We need the fixed ring of a self-aligning ball bearing insert, 50,000 a year. Measure everything from the ball plane and the axis.

Outside, it swivels in a 79.99 mm spherical iron seat and must enter through a 25 mm wide opening. The seat has a 2.5 mm wide grease groove 6.2 mm to the front; grease must get from there to the balls at up to 2 degrees of tilt. Inside run nine 12 mm balls on a 60 mm circle, against an inner groove 47.985 mm across its bottom; total radial play is 0.03 mm.

On each side a 0.5 mm steel seal carrier, 69.8 mm across, drops in and rests 7.8 mm from the ball plane. Its rim is then rolled out to 72 mm, 1.6 mm wide. A 2 x 6 mm spring pin, 6 mm to the rear, must stand 1.45 mm out.

The bearing sees 17.8 kN radially at rest, about 5 x 17.8/9 = 9.9 kN on the worst ball.

A ball load of 9.9 kN calls for a hard race, so the ring is 100Cr6, turned from bearing tube, hardened through and ground. The outside is an 80 mm sphere centred on the ball plane, so tilting never moves the balls off centre. At 21 mm wide, the ring passes the 25 mm opening with 2 mm a side.

The groove radius is 0.52 of the ball's diameter, and 4 mm of steel stays behind it. A 2 mm grease groove runs round the sphere at 6.2 mm and feeds a 1.5 mm hole, which comes out on the shoulder between race and seal groove and touches neither.

The mouths are 70 mm, so the carriers slip in and land on the 67.6 mm shoulder; round-bottomed grooves take their rolled rims. The pin's hole is blind, with 1.2 mm left under it, so grease can't leak past. All holes are drilled while the steel is soft.

The model, in CadQuery:

```python
"""Outer ring."""

import math

import cadquery as cq

OUTER_D = 80  # the sphere of a UC 208 insert (ISO 9628)
GREASE_Y = 6.2  # plane of nipple, grooves and feed hole, ahead of the balls
BALL_D = 12
PITCH_D = 60
RACE_R, RADIAL_PLAY = 0.52 * BALL_D, 0.03
OUTER_RACE = (PITCH_D + BALL_D) / 2 + RADIAL_PLAY / 4 - RACE_R
OUTER_W, OUTER_CHAMFER = 21, 0.3
MOUTH_D = 70
SHOULDER_D = 67.6
SEAL_GROOVE_D, SEAL_Z, SEAL_W = 72, 7.8, 1.6
RING_GROOVE_D, RING_GROOVE_W, FEED_D = 78, 2, 1.5
PIN_D = 2
PIN_Z = -6
PIN_FLOOR = 35
PIN_ANGLE = 10  # off the middle of the seat's 25 mm opening, in which the pin stands, so that it trails as the insert goes in

outer_r, mouth_r, shoulder_r = OUTER_D / 2, MOUTH_D / 2, SHOULDER_D / 2
half_w = OUTER_W / 2

# where the chamfers meet the end faces and the sphere
face_r = math.sqrt(outer_r**2 - half_w**2) - OUTER_CHAMFER
rim_angle = math.asin(half_w / outer_r) - OUTER_CHAMFER / outer_r
rim_r, rim_z = outer_r * math.cos(rim_angle), outer_r * math.sin(rim_angle)

# where the race meets the shoulders, and the round floor of the seal grooves
race_z = math.sqrt(RACE_R**2 - (shoulder_r - OUTER_RACE) ** 2)
seal_r = SEAL_GROOVE_D / 2
seal_arc_r = seal_r - SEAL_W / 2
seal_mid, seal_end = SEAL_Z + SEAL_W / 2, SEAL_Z + SEAL_W

ring = (
    cq.Workplane("XZ")
    .moveTo(face_r, -half_w)
    .lineTo(rim_r, -rim_z)
    .threePointArc((outer_r, 0), (rim_r, rim_z))
    .lineTo(face_r, half_w)
    .lineTo(mouth_r + OUTER_CHAMFER, half_w)
    .lineTo(mouth_r, half_w - OUTER_CHAMFER)
    .lineTo(mouth_r, seal_end)
    .lineTo(seal_arc_r, seal_end)
    .threePointArc((seal_r, seal_mid), (seal_arc_r, SEAL_Z))
    .lineTo(shoulder_r, SEAL_Z)
    .lineTo(shoulder_r, race_z)
    .threePointArc((OUTER_RACE + RACE_R, 0), (shoulder_r, -race_z))
    .lineTo(shoulder_r, -SEAL_Z)
    .lineTo(seal_arc_r, -SEAL_Z)
    .threePointArc((seal_r, -seal_mid), (seal_arc_r, -seal_end))
    .lineTo(mouth_r, -seal_end)
    .lineTo(mouth_r, -half_w + OUTER_CHAMFER)
    .lineTo(mouth_r + OUTER_CHAMFER, -half_w)
    .close()
    .revolve(360, (0, 0, 0), (0, 1, 0))
)

ring_groove = (
    cq.Workplane("XY", origin=(0, 0, GREASE_Y - RING_GROOVE_W / 2))
    .circle(RING_GROOVE_D / 2 + 2)
    .circle(RING_GROOVE_D / 2)
    .extrude(RING_GROOVE_W)
)
feed_hole = (
    cq.Workplane("XZ", origin=(0, OUTER_D / 2, GREASE_Y))
    .circle(FEED_D / 2)
    .extrude((OUTER_D - PITCH_D) / 2)
)
pin_hole = (
    cq.Workplane("YZ", origin=(PIN_FLOOR, 0, PIN_Z))
    .circle(PIN_D / 2)
    .extrude(OUTER_D / 2 - PIN_FLOOR)
    .rotate((0, 0, 0), (0, 0, 1), PIN_ANGLE)
)

result = ring.cut(ring_groove).cut(feed_hole).cut(pin_hole)
```
